A marker-flag pole stands on a rover's deck: an aluminium tube slipped over an upright M6 rod and clamped down by a wing nut at the top. Design the piece at its lower end.

What it meets, measured up from the tube's lower end:
- Tube: 22.225 mm outside, 19.025 mm bore, with one 4.5 mm cross hole 11 mm up for an M4 x 6 button screw.
- Rod: 6 mm, on the tube's axis; the piece must slide over it freely.
- Deck: flat metal, square to the rod.

It centres the tube, passes the clamp force to the deck, and stays in the tube when the pole is lifted off. A flag may push 20 N sideways, 224 mm above the deck. Used outdoors in dry weather; 25 a year.

Every surface but the cross hole is round about one axis, so the foot is turned from 6061-T6 bar, parted off and faced.

A 5 mm thick rim with the tube's own diameter, 22.225 mm, stands on the deck and carries the tube's end. The full width matters: 20 N at 224 mm is 4.5 N m, and over a 10.6 mm radius that needs about 420 N of clamp. A wing nut turned to 1 N m gives roughly 800.

Above the rim an 18.7 mm spigot reaches 19 mm into the tube, with 0.3 mm of play so that it slips in by hand. That play would let the foot drop out when the pole comes off, so a cross hole tapped M4, 16 mm above the deck, lines up with the tube's hole. The screw takes about 4 mm of thread and ends 2 mm short of the rod. The bore is 6.6 mm, and the ends are chamfered 0.5 mm.

CAD program (build123d, mm):

```python
"""Pole foot. It stands on the deck at z = 0, and the tube's lower end rests on its rim at z = 5."""

from build123d import *

M6_CLEAR = 6.6
CHAMFER = 0.5
POLE_D = 22.225
POLE_SPIGOT = 18.7
POLE_RIM = 5
FOOT_L = 24
POLE_SCREW_Z = 16
ON_BASE = (Align.CENTER, Align.CENTER, Align.MIN)


def pole_bush(length):
    with BuildPart() as bush:
        Cylinder(POLE_D / 2, POLE_RIM, align=ON_BASE)
        Cylinder(POLE_SPIGOT / 2, length, align=ON_BASE)
        chamfer(bush.edges().group_by(Axis.Z)[0] + bush.edges().group_by(Axis.Z)[-1], CHAMFER)
        Hole(M6_CLEAR / 2)  # it slides over the tie rod
    return bush.part


with BuildPart() as foot:
    add(pole_bush(FOOT_L))
    with Locations((0, 0, POLE_SCREW_Z)):
        Cylinder(2, POLE_D, rotation=(0, 90, 0), align=ON_BASE, mode=Mode.SUBTRACT)  # M4

result = foot.part
```
